Surgeons clamp the bone saw to this part, through a sterile drape, at the wrist of a robot arm. Heights run along the wrist axis from the tool's mounting face.

- Tool mount: a central M10 clamp screw and three 6 mm pins, equally spaced on a 50 mm circle.
- Bearings: two, 20 × 32 × 7 mm, at 21 to 28 and 46 to 53, set against each other from the far end.
- Arm body: starts at 21. A 4 mm stop pin stands 4 mm out of it at radius 21; travel is ±130°.
- Cover: underside at about 12, with a 55 mm hole.
- Far end, at 60: a cable pulley, held by three M3 screws and a 4 mm dowel on a 12.4 mm circle. Its bore reaches down over the shaft to 53.5, and presses on the second bearing's inner ring through a 0.5 mm shim.
- Loads: 3 kg, 60 mm out; 30 N sideways, 150 mm out; 9 N m torque.
- Wiped with disinfectant.
- 300 a year.

Disinfectant and a steel clamp screw, tightened for every operation, rule out bare aluminium. Stainless 303 turns well and resists alcohol wipes, but chlorine pits it, so the manual must forbid bleach. The clamp screw must be of hardened stainless 420, as one of stainless 304 can seize in it, and plain steel rusts. Disc and shaft are one piece, so no joint can work loose between tool and bearings.

At the first bearing the push and the payload bend the 20 mm shaft with about 7.7 N m. That is 10 MPa, so the bearing sets the diameter, not strength. The shaft is pressed only into the bearing at its shoulder; the rest is 0.015 mm smaller on the radius, so the other can slide and be preloaded.

The disc is 70 mm across and 10 mm thick, which leaves 7 mm of metal outside the pin holes. They are blind, 7 mm deep. Three alone, equally spaced, would let the saw go on in three ways, and in two of them the blade would be 120° from where the arm takes it to be. So there is a fourth such hole on the circle, midway between two of the three, and the saw's designer is asked for a fourth pin, 5 mm thick and as long as the others: the saw then goes on in one way only, and the three pins still locate it. A saw without the fourth pin still goes on in all three ways, so it must not be used on this arm. Behind the disc a 52 mm neck runs through the cover's hole with 1.5 mm all round. A 4 mm deep track milled in the neck's top gives the stop pin its travel and its two ends.

The part in CadQuery (millimetres):

```python
"""Tool flange. Z runs along the wrist axis, away from the tool; the mounting face is at z = -29, so a height in the brief is z + 29."""

import math
import cadquery as cq


def polar(r, angle):
    return r * math.cos(math.radians(angle)), r * math.sin(math.radians(angle))


PITCH = {3: 0.5, 10: 1.5}
TIGHT = 0.005
SLIDE = 0.01


def circle(r, count, first=0):
    return [polar(r, first + 360 * k / count) for k in range(count)]


def arc_slot(plane, r, width, first, last):
    """A slot with round ends along an arc."""
    a, b, mid = r + width / 2, r - width / 2, (first + last) / 2

    def cap(angle, way):
        (x, y), (dx, dy) = polar(r, angle), polar(width / 2, angle + 90 * way)
        return x + dx, y + dy

    return (
        plane.moveTo(*polar(a, first))
        .threePointArc(polar(a, mid), polar(a, last))
        .threePointArc(cap(last, 1), polar(b, last))
        .threePointArc(polar(b, mid), polar(b, first))
        .threePointArc(cap(first, -1), polar(a, first))
        .close()
    )


BEARINGS = {"6804": (20, 32, 7)}

SPINE_LOW = -8
J6_RANGE = 130
J6_STOP_R = 21
J6_END = 31
FLANGE_Y = -29
FLANGE_R = 35
J6_DOWEL, *J6_SCREWS = circle(6.2, 4, 45)

# only the bearing seat at its shoulder is pressed, and the ring slides over the rest
d, _, wide = BEARINGS["6804"]
seat, slide = d / 2 + TIGHT, d / 2 - SLIDE

flange = (
    cq.Workplane("XZ")
    .polyline([
        (0, FLANGE_Y),
        (FLANGE_R - 1.5, FLANGE_Y),
        (FLANGE_R, FLANGE_Y + 1.5),
        (FLANGE_R, FLANGE_Y + 9),
        (FLANGE_R - 1, FLANGE_Y + 10),
        (26, FLANGE_Y + 10),
        (26, SPINE_LOW - 1.4),
        (25.6, SPINE_LOW - 1),
        (11.7, SPINE_LOW - 1),
        (11.7, SPINE_LOW),
        (seat, SPINE_LOW),
        (seat, SPINE_LOW + wide),
        (slide, SPINE_LOW + wide + 1),
        (slide, J6_END - 0.6),
        (slide - 0.6, J6_END),
        (0, J6_END),
    ])
    .close()
    .revolve(360, (0, 0, 0), (0, 1, 0))
)

# mounting face: the central thread and the pin holes
flange = (
    flange.copyWorkplane(cq.Workplane("XY", origin=(0, 0, FLANGE_Y)))
    .pushPoints([(0, 0)]).circle(10 / 2).cutBlind(12 + 2 * PITCH[10])
    .pushPoints([(0, 0)]).circle((10 - PITCH[10]) / 2).cutBlind(12 + 4 * PITCH[10])
    .pushPoints([*circle(25, 3), (-25, 0)]).circle(6 / 2).cutBlind(7)  # the fourth is for the saw's thinner pin, so that it goes on in one way only
)

# shaft end: three threads and a dowel hole
flange = (
    flange.copyWorkplane(cq.Workplane("XY", origin=(0, 0, J6_END)))
    .pushPoints(J6_SCREWS).circle(3 / 2).cutBlind(-(6.2 + 2 * PITCH[3]))
    .pushPoints(J6_SCREWS).circle((3 - PITCH[3]) / 2).cutBlind(-(6.2 + 4 * PITCH[3]))
    .pushPoints([J6_DOWEL]).circle(4 / 2).cutBlind(-6)
)

stop_slot = arc_slot(
    cq.Workplane("XY", origin=(0, 0, SPINE_LOW - 5)),
    J6_STOP_R + 3.5, 13, 186 - J6_RANGE, 174 + J6_RANGE,
).extrude(4)

result = flange.cut(stop_slot)
```
